This plate carries the camera and the battery inside a small survey aeroplane. x runs forward from the wing's leading edge.

- It joins two upright plates, 3 mm thick with inner faces 66 mm apart, through slots 20.3 × 3.3 mm at x = −62, 0, 70 and 145. The plates end at x = 174.
- An upright former stands at x = −75 to −72 on a tab 20 mm wide.
- Camera: 300 g, 60 mm wide, from x = −72 to 30, looking down round x = −17 through a port about 57 mm wide.
- Battery: 500 g, 46 mm wide, from x = 111 to 249, held by 20 mm straps at x = 118 and 208. At each strap it stands on a hook-and-loop pad 30 mm long and 1.5 mm thick, clear of the cable ties that cross the plate.
- Below hang a speed controller 25 mm wide, tied at x = 141 and 185, and a 7 mm bundle of leads at y = 28, tied at x = 35 and −83.
- The removable nose slides over all this from the front through an opening 72.6 mm wide.
- All loads at 4 g. 3,000 a year.

A flat plate full of slots suits 3 mm birch plywood, cut by laser. It runs from x = −90 to 223. Four 20 mm tabs on each side enter the upright plates and square the box before glue sets.

Ahead of the plates a tongue 50 mm wide carries the battery's front. 75 mm of the battery overhangs the plates' ends. Its middle lies at x = 180, so at 4 g the front pad takes 19.6 N × 62 / 90 = 13.5 N, 34 mm ahead of those ends: 13.5 N × 34 mm = 0.46 N m. Across 66 mm of 3 mm plywood that is 4.6 MPa, so no rib is needed.

Small ears cover the ends of the plates, then taper inward to lead the nose on.

The lens opening is 64 × 48 mm and leaves the 60 mm camera a 6 mm rim on each side. The rear battery strap passes through slots; the front one lies in notches of the tongue, which keep it from sliding. Narrow slots take the cable ties, and a 40 × 34 mm window saves mass.

The part in CadQuery (millimetres):

```python
"""Floor."""

import cadquery as cq

LENS_X = -17
PLY, PLAY, TAB = 3, 0.3, 20
FRAME_Y = 33  # the side plates' inner faces
FLOOR_X = (-90, 223)
FLOOR_TABS = (-62, 0, 70, 145)
RAIL_X = 174
RAIL_LEAD = 20
REAR_FORMER_X = -75
LENS_HOLE = (64, 48)
BATTERY = (138, 46, 36)
STRAPS_X, STRAP_W, STRAP_T = (118, 208), 20, 1.2
ESC = (68, 25, 9)
TRAY_X = sum(STRAPS_X) / 2  # the speed controller hangs under the floor here
TIE_W = 2.5
TIE_T = 1
ESC_TIES_X = (TRAY_X - 22, TRAY_X + 22)
LOOM_Y, LOOM, LOOM_TIES_X = 28, (7, 6.5), (35, -83)  # phase and throttle leads pass beside the lens


def slots(xs, y, spacing, length):
    """Pairs of slots through the sheet, spaced evenly about y."""
    points = [(x, y + side * spacing / 2) for x in xs for side in (-1, 1)]
    return cq.Workplane("XY").pushPoints(points).rect(length, PLY).extrude(PLY)


rear, front = FLOOR_X
tongue = BATTERY[1] / 2 + 2  # the front strap lies in notches of it
tip, ear = RAIL_X + PLAY, FRAME_Y + PLY + PLAY / 2  # the ears cover the rails' tips
left = [(rear, FRAME_Y), (tip, FRAME_Y), (tip, ear), (tip + PLY, ear), (tip + RAIL_LEAD, tongue), (front, tongue)]

floor = (
    cq.Workplane("XY")
    .polyline([(x, -y) for x, y in left] + left[::-1])
    .close()
    .extrude(PLY)
    .edges("|Z")
    .filter(lambda e: abs(e.Center().x - tip) > 1)
    .fillet(1.5)
)
tabs = (
    cq.Workplane("XY")
    .pushPoints([(x, 0) for x in FLOOR_TABS])
    .rect(TAB, 2 * (FRAME_Y + PLY))
    .extrude(PLY)
)
floor = floor.union(tabs)

floor = floor.cut(slots(STRAPS_X, 0, BATTERY[1] + STRAP_T, STRAP_W + 2))
for ties, y, width in ((ESC_TIES_X, 0, ESC[1]), (LOOM_TIES_X, LOOM_Y, LOOM[0])):
    floor = floor.cut(slots(ties, y, width + TIE_T, TIE_W + 1))

former_slot = cq.Workplane("XY").center(REAR_FORMER_X + PLY / 2, 0).rect(PLY + PLAY, TAB + PLAY).extrude(PLY)
lens_hole = cq.Workplane("XY").center(LENS_X, 0).slot2D(*LENS_HOLE).extrude(PLY)
lightening = cq.Workplane("XY").center(48, 0).rect(40, 34).extrude(PLY).edges("|Z").fillet(8)

result = floor.cut(former_slot).cut(lens_hole).cut(lightening)
```
